One M6 x 16 cap screw holds a cast-iron handwheel on the end of its shaft. The screw's 10 mm head would drop into the wheel's bore, so a part is needed between them.

- Handwheel boss: flat end, 25 mm across, with a 12 mm bore and a 4 mm wide keyway that reaches 7.8 mm from the axis.
- Shaft: ends 1 mm below the boss's face, with an M6 thread 13 mm deep.
- The screw is tightened to 5 kN at most, and that force must press on the boss, not on the shaft.
- It sits in the open in the middle of the wheel, among oily hands and chips.
- Yearly need: 1,500.

The screw's force has to cross from a 10 mm head to a boss with a 12 mm hole. A thick washer, 23 mm across, does it: it covers the keyway and stays 1 mm inside the boss's edge. The pressure on the iron is about 5,000 N / 302 mm² = 17 MPa.

It is 4.5 mm thick in the middle. Shear round the edge of the bore is 5,000 N / (3.14 x 12 x 4.5 mm²) = 29 MPa, so free-cutting steel is strong enough. The thickness also suits the screw: 16 - 4.5 - 1 = 10.5 mm enters the shaft and does not reach the end of the 13 mm thread.

From a 2 mm rim the outside slopes up to a 14 mm flat, 2 mm wider than the head all round. The hole is 6.6 mm. The washer is turned from bar, tumbled to take off burrs, and blackened.

The model, in build123d:

```python
"""Handwheel washer."""

from build123d import *

CLEAR = {4: 4.5, 6: 6.6, 10: 11}
WASHER_D, WASHER_TOP, WASHER_T, WASHER_RIM = 23, 14, 4.5, 2


def step(d, z0, z1, c0=0, c1=0):
    """One diameter of a turned outline, with its chamfers (negative in a bore)."""
    return [(d - 2 * c0, z0)] * bool(c0) + [(d, z0 + abs(c0)), (d, z1 - abs(c1))] + [(d - 2 * c1, z1)] * bool(c1)


def turned(outside, inside=None, mode=Mode.ADD):
    """Revolves what lies between two outlines of (diameter, z), both with z rising."""
    inside = inside or [(0, outside[0][1]), (0, outside[-1][1])]
    with BuildSketch(Plane.XZ) as section:
        Polygon([(d / 2, z) for d, z in outside + inside[::-1]], align=None)
    revolve(section.sketch, Axis.Z, mode=mode)


WASHER = step(WASHER_D, 0, WASHER_RIM) + [(WASHER_TOP, WASHER_T)], step(CLEAR[6], 0, WASHER_T)

with BuildPart() as washer:
    turned(*WASHER)

result = washer.part
```
